One pin joins a circuit breaker's closing linkage to the main shaft, and also moves the link of the open/closed flag. It travels with the shaft through 54°.

Along the pin, from the middle of the drive link:

- drive link: 6 mm thick, eye 8.1 mm;
- two levers of the main shaft: from 5.2 to 9.2 mm on each side, holes 8 mm;
- flag link: from 25.5 to 27 mm on the left, hole 8.2 mm;
- left frame plate: inner face at 30 mm.

The pin is fitted last, from the left, through a 12 mm hole in that plate. Neither it nor the flag link may wander sideways, and it must come out again for repair.

While a short circuit flows, the drive link pushes with an estimated 2 kN. The flag link's load is negligible. 3,000 pins a year are needed.

A single stepped pin has to join three things along its length, yet pass through a 12 mm hole. So its head is 11 mm across, and 1.5 mm high to stay clear of the frame plate.

Three grooves for snap-on clips do the rest. The first, 1.7 mm under the head, keeps the flag link there with 0.2 mm of play. The other two lie just outside the two levers and stop the pin from sliding either way. Clips also come off again for repair.

The grooves cut the shank to 6 mm, but only where it carries next to nothing. The full 7.95 mm lies between the levers, where the drive link bends it: 1 kN x 5.7 mm / 49 mm³ = about 115 MPa.

The drive link's eye rocks on the shank under load, so the pin is 42CrMo4, hardened and tempered, with the shank ground. It is turned and grooved from bar in one go; the tip runs 2.5 mm on from the start of the last groove, to back its clip.

The model, in FreeCAD:

```python
"""Drive pin."""

import FreeCAD as App
import Part
from FreeCAD import Vector

PLAY = 0.2  # end play of levers and links
RUN = 0.05  # off a shaft that turns in a reamed hole
EDGE = 0.3  # chamfer on the ends of turned pieces
POLE_LINK_T = 10
TWIN_T = 4
LINK_PIN = 8
SHAFT_LEVER_X = POLE_LINK_T / 2 + PLAY
FLAG_LINK_X = -27
FLAG_LINK_T = 1.5
LEVER_OUT = SHAFT_LEVER_X + TWIN_T + 0.1
PIN_HEAD, PIN_GROOVE = (11, 1.5), (6, 0.75)
DRIVE_PIN_HEAD = FLAG_LINK_X - 0.1
DRIVE_PIN_CLIPS = (FLAG_LINK_X + FLAG_LINK_T + 0.1, -LEVER_OUT - 0.75, LEVER_OUT)


def turned(steps, start=0):
    """A round piece along z from start: steps are (diameter, where it ends). Both ends are chamfered."""
    points = []
    for (d, end), begin in zip(steps, [start, *[end for _, end in steps]]):
        points += [(d / 2, begin), (d / 2, end)]
    (r0, z0), (r1, z1) = points[0], points[-1]
    points = [(r0 - EDGE, z0), (r0, z0 + EDGE), *points[1:-1], (r1, z1 - EDGE), (r1 - EDGE, z1)]
    points = [(0, z0), *points, (0, z1), (0, z0)]
    profile = Part.Face(Part.makePolygon([Vector(r, 0, z) for r, z in points]))
    return profile.revolve(Vector(0, 0, 0), Vector(0, 0, 1), 360)


def grooves(d, root, width, *starts):
    """Steps of a shaft up to the last of its clip grooves."""
    return [step for x in starts for step in ((d, x), (root, x + width))]


def headed_pin(*clips):
    """A link pin from under its head, with a groove at each clip."""
    d = LINK_PIN - RUN
    return turned([(PIN_HEAD[0], 0), *grooves(d, *PIN_GROOVE, *clips), (d, clips[-1] + 2.5)], -PIN_HEAD[1])


result = headed_pin(*[x - DRIVE_PIN_HEAD for x in DRIVE_PIN_CLIPS])
Part.show(result)
```
